The robot's column stands on a travelling carriage, and two of these parts, one at each side, hold it upright. One drawing should serve both sides: 40 a year.

Datum: the column's side face is x = 0, with x outward; y = 0 is the column's axis, positive to the rear; z = 0 is the carriage's top.

- Column side: y = -48 to 42, aluminium wall 6 thick, M5 threads at y = ±30, z = 25, 105 and 180.
- Carriage: 15 mm plate, countersunk from below for M6 at x = 6, y = -38, -3, 40 and 76.
- On the left side a cable bracket is held by two M4 screws at y = -8, z = 120 and 140, from outside.
- Free room: y = -55 to 92, z up to 220.

When the drive brakes at its peak force with the lift at the top, each side takes about 600 N m in the y-z plane.

The load lies in the plane of the column's side, so a flat plate carries it edge-on with no bends or welds. It is 12 mm 6061-T6, laser-cut and anodised, with its holes drilled and tapped in a jig.

Thickness follows from the feet. The M6 screws enter the lower edge 6 mm from the column, so 12 mm puts them in the middle, with 3 mm of metal each side. M6 x 30 screws leave 15 mm of thread in the aluminium.

The foot runs back to y = 90, almost as far as the carriage allows, to give the rear screw leverage. Tipping about the front edge, it takes 600,000 x 124 / 25,245 = 2.9 kN, or 147 MPa in an M6.

The plate is 200 mm high, to take in the upper column screws, and its rear edge slopes from the toe to the column. The M4 threads go right through, so the same piece fits either side.

The part in FreeCAD (millimetres):

```python
"""Gusset. The right one; the left one is the same piece.
Here x runs from the column's axis, so the column's side face, the brief's x = 0, lies at x = 75; y and z are the brief's."""

import FreeCAD as App
import Part
from FreeCAD import Vector

DOWN = Vector(0, 0, -1)
LEFT = Vector(-1, 0, 0)
SIDES = (-1, 1)
PITCH = {2.5: 0.45, 3: 0.5, 4: 0.7, 5: 0.8, 6: 1, 8: 1.25, 10: 1.5}
CLEARANCE = {2.5: 2.9, 3: 3.4, 4: 4.5, 5: 5.5, 6: 6.6, 8: 9, 10: 11}


class Screws:
    """A pattern of like screws: the way that their heads face, and the points where the heads bear."""

    def __init__(self, d, length, way, seats):
        self.d = d
        self.length = length
        self.way = way
        self.seats = seats


def both(value, middle=0):
    return (middle - value, middle + value)


CARRIAGE_T = 15
CHAIN_ARM_T = 3
COLUMN_W = 150
COLUMN_Y = (-48, 42)
GUSSET_T, GUSSET_H, GUSSET_TOE, GUSSET_HEEL = 12, 200, 15, 90
GUSSET_SCREWS = {s: Screws(5, 18, Vector(s, 0, 0), [Vector(s * (COLUMN_W / 2 + GUSSET_T), y, z) for y in both(30) for z in (25, 105, 180)]) for s in SIDES}
GUSSET_FOOT_SCREWS = Screws(6, 30, DOWN, [Vector(x, y, -CARRIAGE_T) for x in both((COLUMN_W + GUSSET_T) / 2) for y in (-38, -3, 40, 76)])
CHAIN_ARM_SCREWS = Screws(4, 12, LEFT, [Vector(-COLUMN_W / 2 - GUSSET_T - CHAIN_ARM_T, -8, z) for z in (120, 140)])


def rounds(d, starts, way, length):
    """Cylinders that start at the points and run along the way."""
    return [Part.makeCylinder(d / 2, length, start, way) for start in starts]


def against(way):
    return way * -1


def moved(screws, offset):
    """The same pattern, seen from another origin."""
    return Screws(screws.d, screws.length, screws.way, [seat + offset for seat in screws.seats])


def clearance_holes(screws):
    """Holes for the screws' shanks."""
    return rounds(CLEARANCE[screws.d], screws.seats, against(screws.way), screws.length)


def blind_threads(d, starts, way, depth):
    """Threads at their major diameter, with the tap drill's hole running on below them."""
    return rounds(d, starts, way, depth) + rounds(d - PITCH[d], starts, way, depth + 2 * PITCH[d])


def tapped_holes(screws, through=0):
    """Threads for the screws: blind, two pitches past the tips, or through all that lies so far past them."""
    if through:
        return rounds(screws.d, screws.seats, against(screws.way), screws.length + through)
    return blind_threads(screws.d, screws.seats, against(screws.way), screws.length + 2 * PITCH[screws.d])


corners = [(COLUMN_Y[0], 0), (GUSSET_HEEL, 0), (GUSSET_HEEL, GUSSET_TOE), (COLUMN_Y[1], GUSSET_H), (COLUMN_Y[0], GUSSET_H)]
profile = Part.makePolygon([Vector(COLUMN_W / 2, y, z) for y, z in corners + corners[:1]])
gusset = Part.Face(profile).extrude(Vector(GUSSET_T, 0, 0))

# The two top corners
top_corners = [e for e in gusset.Edges if abs(e.CenterOfMass.z - GUSSET_H) < 0.001 and abs(e.Length - GUSSET_T) < 0.001]
gusset = gusset.makeFillet(5, top_corners)

holes = clearance_holes(GUSSET_SCREWS[1])
holes += tapped_holes(GUSSET_FOOT_SCREWS)
holes += tapped_holes(moved(CHAIN_ARM_SCREWS, Vector(COLUMN_W + GUSSET_T, 0, 0)), through=GUSSET_T)
for hole in holes:
    gusset = gusset.cut(hole)

result = gusset
Part.show(result)
```
